This is the front shell of a treadmill console. Datum: mid-width on the face, at the screen panel's lower edge; y up the face, z outward.

- Back shell: rim at z = -42, 530 mm wide, y from -203 to 340; its lip, 1.2 thick and 3 high, stands 2.2 mm inside and ends at y = -170. Screws come from behind at (±222, 130 and 290, -42) and (±225, -110, -56).
- Touch screen, 1.2 kg: glass 294 x 195 mm, centred at y = 162.5; lugs at (±170, 87.5 and 237.5, -14).
- Circuit board: holes at (±70, 10 and 44, -14).
- Speaker pod and fan grille: 463 mm wide, below y = 0, seated at z = -35.
- Behind that seat: speakers at (±142, -48), screws 27 mm to either side; fan outlet 304 x 44 mm at y = -112, screws at (±172, -92). The headphone socket sits in the pod; its leads pass through the seat at (0, -50).

Indoors, touched by sweaty hands. 3,000 a year.

Everything in the console hangs on this shell, so it is one injection moulding in ABS with its mountings moulded in. The wall is 3.5 mm, the sides have 3 degrees of draft.

Below the panel the face drops into a recess, 464 mm wide, with its floor at z = -35. Pod and grille sit in it, between two cheeks that rise toward the user. The floor has round openings for the speakers, a slot for the fan, clearance holes for their screws and a 10 mm hole for the headphone leads.

Eight slim bosses, 6 mm across, end at z = -14 and carry the screen and the board on small tapping screws. Six stouter ones, 9.6 mm, take the back shell's screws. All have cored pilots.

The rim ends in a 1.2 mm skirt that covers the back shell's lip. The rebate behind it leaves 1 mm of play a side, since wide mouldings shrink unevenly. Two shallow grooves run up the face beside the screen.

The part in CadQuery (millimetres):

```python
"""Console front."""

from math import atan2, copysign, radians, tan
import cadquery as cq

Z = cq.Vector(0, 0, 1)
SIDES = (1, -1)
DRAFT = 1
CORE = -0.5
LIP_H, LIP_T, LIP_GAP = 3, 1.2, 0.2  # one shell of a pair stands in a rebate of the other; the gap is above its lip
CONSOLE_PLAY = 1
PILOT = 3.8
CLEAR = 5.5
BOSS = 9.6
SMALL_PILOT, SMALL_BOSS = 2.3, 6  # for 2.9 tapping screws
BOARD_INSET = 5
SPLIT, FLOOR, CONSOLE_WALL, PANEL_HALF = -42, -35, 3.5, 232
FACE_PLAN = [(256, -222, 20), (265, 0, 300), (255, 325, 20), (0, 347, 1800)]
BROW = [(-25, 0, 300), (-150, 32, 60), (-203, SPLIT)]
SCREEN, SCREEN_Y = (296, 197, 8), 162.5  # the opening, with 1 mm all round the glass
SCREEN_SCREWS = [(s * 170, SCREEN_Y + t * 75) for s in SIDES for t in SIDES]
SHELL_SCREWS = [(s * 222, y) for s in SIDES for y in (130, 290)]
LOW_SCREWS, LOW_END = [(s * 225, -110) for s in SIDES], -56  # beside the fan
PORE_X = 142
PORE_Y = -48
SOCKET = (0, -50)  # for headphones, in the pod's middle
SPEAKER_D, SPEAKER_EARS = 45, 27
FAN_HALF = 160
FAN_Y = -112
FAN_SCREW = (172, -92)
CONSOLE_BOARD, CONSOLE_BOARD_Y, BOSS_END = (150, 44), 27, -14


def outline(corners, w=0):
    """A wire through counter-clockwise corners (u, v) or (u, v, radius), with every side moved in by w."""
    points = [cq.Vector(*c[:2]) for c in corners]
    sides = [(b - a).normalized() for a, b in zip(points, points[1:] + points[:1])]
    arcs = []
    for p, corner, a, b in zip(points, corners, sides[-1:] + sides, sides):
        bend = atan2(a.cross(b).z, a.dot(b))
        p = p + Z.cross(a + b) * (w / (1 + a.dot(b)))
        r = max(corner[2] - w * copysign(1, bend), 0.5) if corner[2:] else 0
        run = r * tan(abs(bend) / 2)
        arcs.append((p - a * run, a, p + b * run, run))
    edges = []
    for (start, way, end, run), following in zip(arcs, arcs[1:] + arcs[:1]):
        if run:
            edges.append(cq.Edge.makeTangentArc(start, way, end))
        edges.append(cq.Edge.makeLine(end, following[0]))
    return cq.Wire.assembleEdges(edges)


def both(half):
    """The corners of a right half, and their mirror image."""
    return half + [(-c[0], *c[1:]) for c in reversed(half) if c[0]]


def oblong(x0, x1, y0, y1, *radius):
    return [(x, y, *radius) for x, y in ((x0, y0), (x1, y0), (x1, y1), (x0, y1))]


def prism(corners, start, end, draft=0, w=0):
    """An outline carried from height start to end, narrowing by draft."""
    insets = (w, w + abs(end - start) * tan(radians(draft)))
    wires = [outline(corners, i).moved(cq.Location(cq.Vector(0, 0, h))) for h, i in zip((start, end), insets)]
    return cq.Workplane(obj=cq.Solid.makeLoft(wires, True))


def pins(points, z, d, length, draft=0, way=1):
    """Round pins from height z, up or down (way), widening by draft."""
    pin = cq.Solid.makeCone(d / 2, d / 2 + length * tan(radians(draft)), length, cq.Vector(0, 0, 0), Z * way)
    return cq.Workplane(origin=(0, 0, z)).pushPoints(points).eachpoint(lambda loc: pin.moved(loc), True)


def brow(w=0):
    """The side view of the console's face, carried across."""
    (y0, z0), (y1, z1) = (c[:2] for c in BROW[1:])
    corners = [(400, 0)] + BROW[:2] + [(2 * y1 - y0, 2 * z1 - z0), (400, 2 * z1 - z0)]
    side = outline(corners, w).moved(cq.Location(cq.Plane.named("YZ", (-300, 0, 0))))
    return cq.Workplane(obj=cq.Solid.extrudeLinear(side, [], cq.Vector(600, 0, 0)))


def on_rim(edge):
    """Whether an edge lies where the face meets the side walls."""
    c = edge.Center()
    across = abs(c.x) < 1 and -200 < c.y < 100  # between the bends of the face
    return edge.BoundingBox().zmin > SPLIT - 35 and not across


def console_front_body(w):
    return (
        prism(both(FACE_PLAN), SPLIT - 40, 40, 3, w - 2.1)
        .intersect(brow(w))
        .edges()
        .filter(on_rim)
        .fillet(12 - w)
        .cut(prism(oblong(-PANEL_HALF, PANEL_HALF, -260, 0), FLOOR - w, 60, -DRAFT, -w))
    )


def board_holes(size, at=(0, 0)):
    return [(at[0] + s * (size[0] / 2 - BOARD_INSET), at[1] + t * (size[1] / 2 - BOARD_INSET)) for s in SIDES for t in SIDES]


SPEAKER_SCREWS = [(s * PORE_X + t * SPEAKER_EARS, PORE_Y) for s in SIDES for t in SIDES]
FAN_SCREWS = [(s * FAN_SCREW[0], FAN_SCREW[1]) for s in SIDES]
SMALL_SCREWS = SCREEN_SCREWS + board_holes(CONSOLE_BOARD, (0, CONSOLE_BOARD_Y))


def console_rebate():
    """The rebate that takes the other shell's lip, behind a skirt as thick as the lip."""
    plan = both(FACE_PLAN)
    return (
        prism(plan, SPLIT - LIP_GAP, SPLIT + LIP_H + LIP_GAP, w=LIP_T)
        .cut(prism(plan, SPLIT - 1, SPLIT + LIP_H + 1, w=2 * (LIP_T + CONSOLE_PLAY)))
        .cut(
            cq.Workplane(origin=(0, -260, SPLIT - 5))
            .box(1200, 260 - 170 - CONSOLE_PLAY, 15, centered=(True, False, False))
        )
    )


(wide, high, r), low = SCREEN, FLOOR - LOW_END

front = (
    console_front_body(0)
    .cut(console_front_body(CONSOLE_WALL))
    .intersect(cq.Workplane(origin=(0, 0, SPLIT)).box(1000, 1000, 200, centered=(True, True, False)))
)

# openings
front = (
    front
    .cut(prism(oblong(-wide / 2, wide / 2, SCREEN_Y - high / 2, SCREEN_Y + high / 2, r), -5, 1, DRAFT))
    .cut(
        cq.Workplane(origin=(0, 0, -0.7))
        .pushPoints([(s * (PANEL_HALF - 1), 169.5) for s in SIDES])
        .rect(1.2, 341)
        .extrude(1.7)
    )
    .cut(prism(oblong(5 - FAN_HALF, FAN_HALF - 5, FAN_Y - 25, FAN_Y + 25, 5), SPLIT, FLOOR + 1, DRAFT))
    .cut(pins([(s * PORE_X, PORE_Y) for s in SIDES], FLOOR + 1, SPEAKER_D - 5, 6, DRAFT, way=-1))
    .cut(pins([SOCKET], FLOOR + 1, 10, 6, DRAFT, way=-1))
    .cut(console_rebate())
)

# screw posts and their pilot holes
front = (
    front
    .union(pins(SHELL_SCREWS, SPLIT, BOSS, -SPLIT - 2, 0.6))
    .union(pins(SMALL_SCREWS, BOSS_END, SMALL_BOSS, -BOSS_END - 2, 0.6))
    .union(pins(LOW_SCREWS, LOW_END, BOSS, low - 2, 0.6))
    .cut(pins(SHELL_SCREWS, SPLIT, PILOT, -SPLIT - 3, CORE))
    .cut(pins(SMALL_SCREWS, BOSS_END, SMALL_PILOT, -BOSS_END - 3, CORE))
    .cut(pins(LOW_SCREWS, LOW_END, PILOT, low - 2.5, CORE))
)

# screw holes through the floor
front = (
    front
    .cut(cq.Workplane(origin=(0, 0, FLOOR)).pushPoints(SPEAKER_SCREWS).circle(3.4 / 2).extrude(-5))
    .cut(cq.Workplane(origin=(0, 0, FLOOR)).pushPoints(FAN_SCREWS).circle(CLEAR / 2).extrude(-5))
)

result = front
```
